A sprung arm on a kitchen machine needs its hinge pin, one per machine and 100,000 a year. Measured inward from the outer face of an aluminium end plate, the parts in line are: the plate, 0 to 3.6 mm; the arm's sleeve, 4.1 to 49.4 mm; and a lug, 49.9 to 53 mm. All three have 5.0 mm holes. The arm must swing freely through about 28 degrees, while the pin itself stays put and doesn't turn.

At worst the fruit loads the arm with 68 N, 18.5 mm in from the datum. Assembly is from outside the end plate, with the arm held in line against its spring. Juice and rinsing water get in.

The pin has to be tight at one end only, so I hold it in the end plate and leave the rest loose. It is cold headed from C10C and nickel plated.

Under the head, 3.4 mm of shank is knurled to 5.09 mm and bites into the plate's 5.0 mm hole. The rest is 4.85 mm, which gives the arm 0.15 mm of play and lets the pin slide through the sleeve and into the lug without force until the last few millimetres. The 7.2 mm head, 1.3 mm high, stops it at the right depth.

It is 54.5 mm long, so full diameter reaches right through the lug and the 1 mm lead-in cone stands beyond it. That cone helps to find the holes while the spring pushes the arm aside. Taken as a point load between the two supports, 68 N bends it with 685 N mm, or 61 MPa, so soft steel will do.

The part in FreeCAD (millimetres):

```python
"""Arm pin."""

import FreeCAD as App
import Part
from FreeCAD import Vector
import math

PLAY = 0.15
KNURL = 0.09
END_X = 119.5
LUG_X = 66
PIN_D = 5
PIN_L = END_X - LUG_X + 1
PIN_KNURL = 3.4

shank = Part.makePolygon([
    Vector(0, 0, -PIN_L),
    Vector(PIN_D / 2 - 0.5, 0, -PIN_L),
    Vector((PIN_D - PLAY) / 2, 0, 1 - PIN_L),
    Vector((PIN_D - PLAY) / 2, 0, -PIN_KNURL - 0.4),
    Vector((PIN_D + KNURL) / 2, 0, -PIN_KNURL),
    Vector((PIN_D + KNURL) / 2, 0, 0),
    Vector(3.6, 0, 0),
    Vector(3.6, 0, 1.3 - 0.8),
])
rounding = Part.Arc(
    Vector(3.6, 0, 1.3 - 0.8),
    Vector(3.6 - 0.8 + 0.8 * math.sqrt(0.5), 0, 1.3 - 0.8 + 0.8 * math.sqrt(0.5)),
    Vector(3.6 - 0.8, 0, 1.3),
).toShape()
top = Part.makePolygon([
    Vector(3.6 - 0.8, 0, 1.3),
    Vector(0, 0, 1.3),
    Vector(0, 0, -PIN_L),
])

profile = Part.Face(Part.Wire(shank.Edges + [rounding] + top.Edges))
result = profile.revolve(Vector(0, 0, 0), Vector(0, 0, 1), 360)
Part.show(result)
```
